Two of these side plates form the steering head of a small cart, under its kingpin. Positions are x behind the kingpin axis and z above the floor, in mm.

- Above: a top plate, underside at z 214.
- Front axle, 25 across: (0, 100). It brings 800 N to each plate.
- Tiller pivot: bush of 18 outside at (-140, 143).
- Anchor rod for the tiller's springs, 12 across: (62, 187).
- Proximity switch M12 x 1, in one plate of the pair: (-58, 198).
- The tiller carries a 12 mm cross rod, at (-169, 183) when upright. It swings 60 degrees forward and down about the pivot, and must be stopped there. A 200 N pull at the grip, 0.9 m out, is the worst load.
- Keep 40 clear of the floor.
- 800 a year.

One flat plate can hold all four centres and also stop the tiller, so the cheek is laser-cut from 8 mm S235. Both sides use the same blank. The pivot holes are made in line after the head is welded, because the pivot passes through both plates.

At full drop the tiller's rod sits at (-189, 138). The plate has a nose with a flat ledge at z 132, exactly under it. The pull gives 200 x 900/49.4 = 3.6 kN, or 1.8 kN on each ledge. The nose is 21 mm deep at its root, 9 mm from the rod, so it sees about 28 MPa.

Above the ledge the front edge is cut back to about 41 mm from the pivot. The rod's inner side passes at 43 mm. The lower edge runs at z 46, and leaves 41 mm of plate under the axle's hole.

CAD program (CadQuery, mm):

```python
"""Head cheek. Its nose stops the tiller when that is pulled down; drawn in x and z."""

import math

import cadquery as cq

HEAD_T = 8
HEAD_TOP = 222
HEAD_FRONT = -168
HEAD_REAR = 78
FRONT_D = 200
TILLER_PIVOT, TILLER_DROP = (-140, 143), 60
FRONT_ROD = (-169, 183)
REAR_ROD = (62, 187)
ROD_D = 12
TILLER_SENSOR_AT = (-58, 198)


def swung(point, angle, about):
    x, y = point[0] - about[0], point[1] - about[1]
    c, s = math.cos(math.radians(angle)), math.sin(math.radians(angle))
    return (about[0] + x * c - y * s, about[1] + x * s + y * c)


(px, pz), top = TILLER_PIVOT, HEAD_TOP - HEAD_T
lip = swung(FRONT_ROD, TILLER_DROP, TILLER_PIVOT)[1] - ROD_D / 2
corners = [(HEAD_FRONT, top), (HEAD_REAR, top), (HEAD_REAR, 150), (30, 46), (-115, 46), (-166, 99), (-193, lip - 10), (-193, lip),
           (px - 40, lip), (px - 40, pz + 8), (px - 19, pz + 37), (px - 15, pz + 50), (HEAD_FRONT, pz + 56)]

blank = cq.Workplane("XY").polyline(corners).close().extrude(HEAD_T)
for x, z, radius in [(HEAD_REAR, 150, 15), (30, 46, 15), (-115, 46, 10)]:
    blank = blank.edges("|Z").edges(cq.selectors.NearestToPointSelector((x, z, HEAD_T / 2))).fillet(radius)

result = (
    blank.faces(">Z").workplane(origin=(0, 0, HEAD_T))
    .pushPoints([TILLER_PIVOT]).hole(18)
    .pushPoints([(0, FRONT_D / 2)]).hole(25.3)
    .pushPoints([REAR_ROD]).hole(ROD_D + 0.2)
    .pushPoints([TILLER_SENSOR_AT]).hole(12)
)
```
